Between the robot's flange and the torch sits a collision sensor. It cannot be screwed to the flange directly, so we need a piece between them.

Datum: the face of the insulating disc that covers the flange; z toward the sensor. The disc has a central recess, 20 mm across and 3 deep. Four M6 × 30 cap screws on a 40 circle at 45° come from the sensor's side, and reach 21 mm from under their heads to the flange, which is at z −12. Each wears an insulating bush with an 8 mm shank and a 12.5 mm collar 2 mm high.

The sensor's face is at z 26. It has a 24 mm spigot 3 mm long and four M4 × 25 screws on a 48 circle at 15°, which pass 14 mm of its body. Dowels of 3 × 10 clock both joints, at (−20, 0) on the disc and (18, 0) on the sensor. The worst torque is 23 N m. Make 400 a year.

Two screw patterns that cannot share a face have to be stacked. The M6 screws must be tightened first and disappear, and then the sensor covers them.

I turn a 58 mm ring from 6061, 26 mm long, and anodise it. A 20 mm spigot, 2.5 mm long, fits the disc, and a 24 mm recess takes the sensor. The M6 holes are 13 mm wide from the top down to seats 7 mm above the disc. That is where the 21 mm of grip puts the bush collars. The 8.2 mm holes below leave the screws no contact with the aluminium.

The M4 threads are 13 mm deep and sit between the large holes with about 3.5 mm of wall. Four of them at 5 kN hold 4 × 5,000 × 0.15 × 0.024 = 72 N m by friction. The dowel holes are reamed 6 mm deep, one in each face.

The model, in CadQuery:

```python
"""Sensor spacer."""

import math
import cadquery as cq

PIN = 3
PIN_HOLE = 6
FIT = 0.02  # a side, off every spigot
DOWEL = 20
SPACER = 26
BUSH_SEAT, SCREW_BUSH = 7, (6.2, 8, 12.5, 2)  # the flange screws clamp spacer and disc through insulating bushes: bore, shank, collar and its height
SENSOR_SCREW, PITCH, GRIP, LENGTH = 4, 0.7, 14, 25
SENSOR_SPACER = ([(9.5, -2.5), (10 - FIT, -2), (10 - FIT, 0), (29, 0), (29, SPACER)], [(4, -2.5), (4, 6), (12, 6), (12, SPACER - 0.5), (12.5, SPACER)])


def turned(profile):
    """Revolves (radius, height) corners about the Z axis."""
    return cq.Workplane("XZ").polyline(profile).close().revolve(360, (0, 0, 0), (0, 1, 0))


_, shank, collar, _ = SCREW_BUSH
outside, inside = SENSOR_SPACER
spacer = (
    turned(outside + inside[::-1])
    .faces(">Z")
    .workplane(origin=(0, 0, SPACER))
    .polarArray(20, 45, 360, 4)
    .cboreHole(shank + 0.2, collar + 0.5, SPACER - BUSH_SEAT)
)

# Tapped holes for the sensor screws
thread = math.ceil(LENGTH - GRIP + 1.5 * PITCH)
drilled = thread + 2 * PITCH
core = (SENSOR_SCREW - PITCH) / 2
tap = turned([
    (0, -drilled - 0.36 * core),
    (core, -drilled),
    (core, -thread),
    (SENSOR_SCREW / 2, -thread),
    (SENSOR_SCREW / 2, 0.5),
    (0, 0.5),
]).val()
taps = (
    cq.Workplane("XY", origin=(0, 0, SPACER))
    .polarArray(24, 15, 360, 4)
    .eachpoint(lambda loc: tap.moved(loc), useLocalCoordinates=True)
)
spacer = spacer.cut(taps)

# Reamed blind holes for the dowels: one in the disc's joint, one in the sensor's
r = PIN / 2
reamed = turned([(0, -PIN_HOLE - 0.6 * r), (r, -PIN_HOLE), (r, 0), (0, 0)])
disc_pin = reamed.rotate((0, 0, 0), (1, 0, 0), 180).translate((-DOWEL, 0, 0))
sensor_pin = reamed.translate((DOWEL - 2, 0, SPACER))

result = spacer.cut(disc_pin).cut(sensor_pin)
```
